- Carries a robot's nodding head on its turning neck. Datum: the middle of the neck flange's top; x sideways, front is -y. The nod axis runs along x, 80 mm up.
- Neck: 56 mm flange, spigot 26 mm across and 2.5 mm high, four M4 on a 47 mm circle at 45 degrees.
- Servo at +x: body 20 by 40 mm, its middle 10 mm under the axis. Four M3 screws, 10 by 49.5 mm apart; ears seat at x = 52.
- Idler housing seats at x = -52: 15 mm passage, three M3 on a 31 mm circle.
- Head cradle: side walls from x = ±69 outward; front wall at y = -58 to -61, with upright slots 5 by 47 mm at x = ±50.5, centred on the axis.
- A hood hangs below from two 2.9 mm screws at y = ±34.
- The nod is 15 degrees each way and must end mechanically just beyond. Servo stall: 4.4 N m.
- 100 a year.

Two seats facing outward at x = ±52 and a flat foot make a U. I bend it from one 3 mm sheet of 5052 aluminium, laser-cut first. The legs are about as tall as the foot is wide, so the second bend needs a gooseneck punch.

The foot centres on the spigot with a 26.2 mm hole. One leg has a 20.6 by 40.6 mm window for the servo, the other the idler's 15 mm hole. The M3 threads are tapped straight into the sheet.

The nod's stops cost no extra part. Each leg has a tongue, 12 mm high, that reaches forward through the cradle's slot to y = -69. The slot's end meets it at about 16 degrees. A stalled servo presses with 4.4 / 0.065 = 68 N. On one tongue, 38 mm from its root, that is 36 MPa, far below the sheet's yield.

The part in OpenSCAD (millimetres):

```openscad
// Yoke.

$fn = 96;
eps = 0.01;

CLEAR_M3 = 3.4;
CLEAR_M4 = 4.5;
HEAD_Z = 1384;
SHEET = 3;
YOKE_Z = 1304;
YOKE_X = 52;
SPINDLE_PCD = 47;
SPINDLE_PILOT = 26;
NOD_TONGUE = [69, 12];
IDLER_HOLE = 15;
HOOD_Y = 34;
SERVO = [20, 40];  // standard servo
SERVO_OFFSET = 10;
SERVO_HOLES = [10, 49.5];
IDLER_PCD = 31;
YOKE_H = HEAD_Z - YOKE_Z;
TAP = 3;  // tapped holes, at their major diameter
BEND = 4;  // inner radius

tip = -NOD_TONGUE[0];
low = YOKE_H - NOD_TONGUE[1] / 2;
high = YOKE_H + NOD_TONGUE[1] / 2;

// Round holes, evenly spaced on a circle.
module ring(count, pcd, d, first = 0) {
    for (k = [0 : count - 1])
        rotate(first + k * 360 / count)
            translate([pcd / 2, 0])
                circle(d = d);
}

module corners(w, h) {
    for (i = [1, -1], j = [1, -1])
        translate([i * w / 2, j * h / 2])
            children();
}

module round_outer(r) {
    offset(r = r) offset(delta = -r) children();
}

module round_inner(r) {
    offset(r = -r) offset(delta = r) children();
}

// Bent sheet, with arms that run on past the top of the side profile.
module folded() {
    rotate([90, 0, 0])
        linear_extrude(2 * NOD_TONGUE[0] + 2, center = true)
            difference() {
                round_outer(BEND + SHEET)
                    translate([-YOKE_X, 0])
                        square([2 * YOKE_X, YOKE_H + 40]);
                round_outer(BEND)
                    translate([-YOKE_X + SHEET, SHEET])
                        square([2 * (YOKE_X - SHEET), YOKE_H + 50]);
            }
}

module side() {
    round_outer(5) round_inner(5)
        polygon([
            [-40, -20], [40, -20], [40, 22],
            [22, YOKE_H + 23], [-22, YOKE_H + 23],
            [-26, high], [tip, high], [tip, low], [-28, low],
            [-40, 22]
        ]);
}

// Cuts a profile, drawn in y and z, through the arm that starts at x.
module cut_arm(x) {
    translate([x - eps, 0, 0])
        rotate([90, 0, 90])
            linear_extrude(SHEET + 2 * eps)
                children();
}

difference() {
    intersection() {
        folded();
        rotate([90, 0, 90])
            linear_extrude(2 * (YOKE_X + 1), center = true)
                side();
    }

    // servo's window and screws
    cut_arm(YOKE_X - SHEET)
        translate([0, YOKE_H - SERVO_OFFSET]) {
            round_outer(0.5)
                square([SERVO[0] + 0.6, SERVO[1] + 0.6], center = true);
            corners(SERVO_HOLES[0], SERVO_HOLES[1])
                circle(d = TAP);
        }

    // spindle's pilot and screws, hood's screws
    translate([0, 0, -eps])
        linear_extrude(SHEET + 2 * eps) {
            circle(SPINDLE_PILOT / 2 + 0.1);
            ring(4, SPINDLE_PCD, CLEAR_M4, 45);
            ring(2, 2 * HOOD_Y, CLEAR_M3, 90);
        }

    // idler's hole and screws
    cut_arm(-YOKE_X)
        translate([0, YOKE_H]) {
            circle(d = IDLER_HOLE);
            ring(3, IDLER_PCD, TAP, 90);
        }
}
```
